Two halves of a robot's body shell meet at an upright seam on each flank. Screws hold the seam at the top, but its lower end is free and gapes. Design a catch for it; two a robot, 240 a year.

The tail half is pushed on forward, along x, as the last step, and nobody can reach inside by then. Both halves are 4 mm ABS. Behind the seam at x = 100, a 4 mm strip is fixed to the inside of the nose half and reaches from x = 85 to 115. It also backs the tail half's edge.

A drive wheel turns 21 mm inside the shell's inner face. Someone pulling outward with 10 N should open the seam by no more than 1 mm. No fastener may show outside.

The pushing-on movement can do the locking: a finger on the tail half slides behind the strip as the shell goes home.

The hook is ABS, like the shell, so that it can be glued to it. Its foot gives 28 x 10 mm of glue face. The finger reaches 22 mm forward, and with the foot's end 3 mm behind the strip it covers 19 mm of it. The gap under the finger is 4.3 mm for the 4 mm strip. Over the last 8 mm it opens to 8.3, so the finger finds the strip unseen.

The hook stands 14 mm in from the shell, 7 short of the wheel. At its root the finger is 9.7 mm thick: 10 N × 22 mm on 157 mm³ is 1.4 MPa, so the hook itself adds almost nothing to the 0.3 mm of play. The profile is flat, and is routed from 10 mm plate.

The part in FreeCAD (millimetres):

```python
"""Seam hook. It is glued to the tail shell along y = 0, and its finger slides behind the lap strip of the nose.
Here x = 0 is the front end of the foot, which sits at x = 82 on the robot, and y runs inward from the shell."""

import FreeCAD as App
import Part
from FreeCAD import Vector

SHELL_T = 4
COVER_T = 10
HOOK = (28, 22, 14)
HOOK_PLAY = 0.3


def extruded_outline(points, height):
    """A prism, centred on z = 0, through corners (x, y) or (x, y, radius)."""
    corners = [Vector(p[0], p[1], -height / 2) for p in points]
    solid = Part.Face(Part.makePolygon(corners + corners[:1])).extrude(Vector(0, 0, height))
    for p in points:
        if len(p) > 2:
            middle = Vector(p[0], p[1], 0)
            edges = [e for e in solid.Edges if e.CenterOfMass.distanceToPoint(middle) < 1e-4]
            solid = solid.makeFillet(p[2], edges)
    return solid


(foot, finger, depth), gap = HOOK, SHELL_T + HOOK_PLAY
part = extruded_outline([(-foot, 0), (0, 0), (0, gap, 2.5), (finger - 8, gap), (finger, gap + 4), (finger, depth, 2), (-foot, depth, 6)], COVER_T)

result = part
Part.show(result)
```
